We need a sliding carrier that sets the tension of a robot's rubber track by raising or lowering a roller. The datum is the roller's axis, with the carrier at mid-travel.

- It slides up and down by 30 mm each way on a flat frame.
- Two M10 screws in the frame clamp it, 66 mm apart and 42 mm below the axis, with washers 25 mm across.
- The roller's steel pin, 24 mm across at its root, stands on it at the axis.
- A fixed lug, 26 mm wide, sticks out of the frame between 64 and 79 mm below the axis. An M12 jack screw in it, with its axis 26 mm out from the frame, pushes the pin up.
- The roller's middle is 93 mm out from the frame, and its load is 1.5 kN downward.
- The roller is 84 mm across. The track over it reaches in to 3 mm from the frame and falls away on both sides, by up to 26°.
- A fixed pin 36 mm across stands on the frame, 70 mm to one side of the axis and 59 mm below it.
- Wet and gritty. 240 a year.

The fixed lug stands in the middle of the travel, so the plate becomes a fork: its legs are 36 mm apart and pass the lug with 5 mm on each side. Each leg has a slot 11 mm wide with 60 mm between its end centres, for the full travel.

The roller hangs far out and tries to tip the plate off the frame. The worst case is fully raised, when the screws sit at the bottom of the slots. The legs run 26 mm further down, so the two screws share 1.5 kN × 93 / 26 = 5.4 kN.

Beside the slots 38 mm of width is left. At 15 mm thickness that gives 1,425 mm³, and 1.5 kN × 85.5 mm makes 90 MPa. S355 plate is laser-cut to this outline in one pass. The pin's hole is 24.3 mm, for welding.

The part in FreeCAD (millimetres):

```python
"""Tensioner plate. A fork that straddles the lug of its jack screw."""

import math

import FreeCAD as App
import Part
from FreeCAD import Vector

CLEAR = {3: 3.4, 4: 4.5, 5: 5.5, 6: 6.6, 8: 9, 10: 11, 12: 13.5, 16: 18}  # ISO 273 medium, except M16, which has 17.5 there
WELD_FIT = 0.3  # a stub in its laser-cut hole


def pair(apart, about=(0, 0)):
    return [(about[0] - apart / 2, about[1]), (about[0] + apart / 2, about[1])]


STUB_ROOT_D = 24
TENSIONER_SPAN, TENSIONER_DROP, TENSIONER_TRAVEL, TENSIONER_T = 66, 42, 60, 15  # the travel goes from 15 mm of slack in a new track to 17 mm taken up
JACK_LUG_W = 26


def outline(points):
    """A closed polygon; the third number rounds that corner."""
    arcs = []
    for i, (x, y, r) in enumerate(points):
        corner = Vector(x, y, 0)
        before = (Vector(*points[i - 1][:2], 0) - corner).normalize()
        after = (Vector(*points[(i + 1) % len(points)][:2], 0) - corner).normalize()
        half = before.getAngle(after) / 2
        setback = r / math.tan(half)
        middle = (before + after).normalize() * (r / math.sin(half) - r)
        arcs.append((corner + before * setback, corner + middle, corner + after * setback))
    edges = []
    for i, (start, middle, end) in enumerate(arcs):
        edges.append(Part.Arc(start, middle, end).toShape())
        edges.append(Part.LineSegment(end, arcs[(i + 1) % len(arcs)][0]).toShape())
    return Part.Face(Part.Wire(edges))


def slot(x, y, travel, width):
    """An upright slot, centred on x, y; the travel is between the centres of its ends."""
    r, low, high = width / 2, y - travel / 2, y + travel / 2
    return Part.Face(Part.Wire([
        Part.LineSegment(Vector(x + r, low, 0), Vector(x + r, high, 0)).toShape(),
        Part.Arc(Vector(x + r, high, 0), Vector(x, high + r, 0), Vector(x - r, high, 0)).toShape(),
        Part.LineSegment(Vector(x - r, high, 0), Vector(x - r, low, 0)).toShape(),
        Part.Arc(Vector(x - r, low, 0), Vector(x, low - r, 0), Vector(x + r, low, 0)).toShape(),
    ]))


side, notch, heel = TENSIONER_SPAN / 2 + 15, JACK_LUG_W / 2 + 5, -TENSIONER_DROP - TENSIONER_TRAVEL / 2 - 26
leg = [(notch, -26, 6), (notch, heel, 4), (side, heel, 4), (side, 2, 10), (18, 24, 10)]
thickness = Vector(0, 0, TENSIONER_T)
plate = outline(leg + [(-x, y, r) for x, y, r in leg[::-1]]).extrude(thickness)
for x, y in pair(TENSIONER_SPAN, (0, -TENSIONER_DROP)):
    plate = plate.cut(slot(x, y, TENSIONER_TRAVEL, CLEAR[10]).extrude(thickness))
plate = plate.cut(Part.makeCylinder((STUB_ROOT_D + WELD_FIT) / 2, TENSIONER_T))

result = plate
Part.show(result)
```
